- Leads air from an orchard sprayer's fan into one of its hoses.
- Fan casing: polyethylene, 8 mm thick, with a 70 mm hole for each of these parts. The casing's outer face is the datum.
- Hose: its cuff is 70 mm inside and 36 mm long, and a 10 mm wide band clamp holds it.
- The holes are 113 mm apart, and a hand with a screwdriver has to get between the hoses.
- Pressure: 0.04 bar. The air must lose as little of it as possible.
- The joint with the casing must not leak or loosen while the fan shakes it.
- Sun, and wet with spray.
- We fit 160 a year.

The part is a plain stub, so I turn it from black HDPE pipe. None is sold at 70 mm outside, but 75 x 6.8 mm leaves enough to turn off outside and in the bore. That is the casing's own plastic, and the two can be welded into one: nothing to leak or shake loose.

The stub is 70 mm outside, which fits both the casing's hole and the hose's cuff. Its 3 mm wall leaves a 64 mm bore for the air. It is 50 mm long: 8 mm fill the casing's wall, flush inside so that nothing juts into the air, and 42 mm stand out. The 36 mm cuff fits on that with 6 mm left for the weld bead.

The bore's inner edge has a 2.5 mm radius. If it were sharp, the air would lose about half its velocity pressure as it squeezes round it; the radius brings the loss down to about a quarter. The 3 mm wall has no room for much more.

There is no ridge to hold the hose. The pressure pushes it off with only 0.004 N/mm2 x 3,850 mm2 = 15 N, and the clamp's grip is enough. HDPE creeps under a clamp, though, so the clamps need retightening after the first weeks.

The model, in OpenSCAD:

```openscad
// Fan port.

$fn = 192;

CASING_WALL = 8;
SPIGOT_D = 70;
SPIGOT_OUT = 42;
INLET_R = 2.5;  // eases the air into the bore

outer = SPIGOT_D / 2;
bore = SPIGOT_D / 2 - 3;

module port() {
    inlet = [for (i = [0 : 24])
        let (a = 180 + 90 * i / 24)
        [bore + INLET_R + INLET_R * cos(a), -CASING_WALL + INLET_R + INLET_R * sin(a)]];

    rotate_extrude()
        polygon(concat(inlet, [
            [outer, -CASING_WALL],
            [outer, SPIGOT_OUT],
            [bore, SPIGOT_OUT]
        ]));
}

port();
```
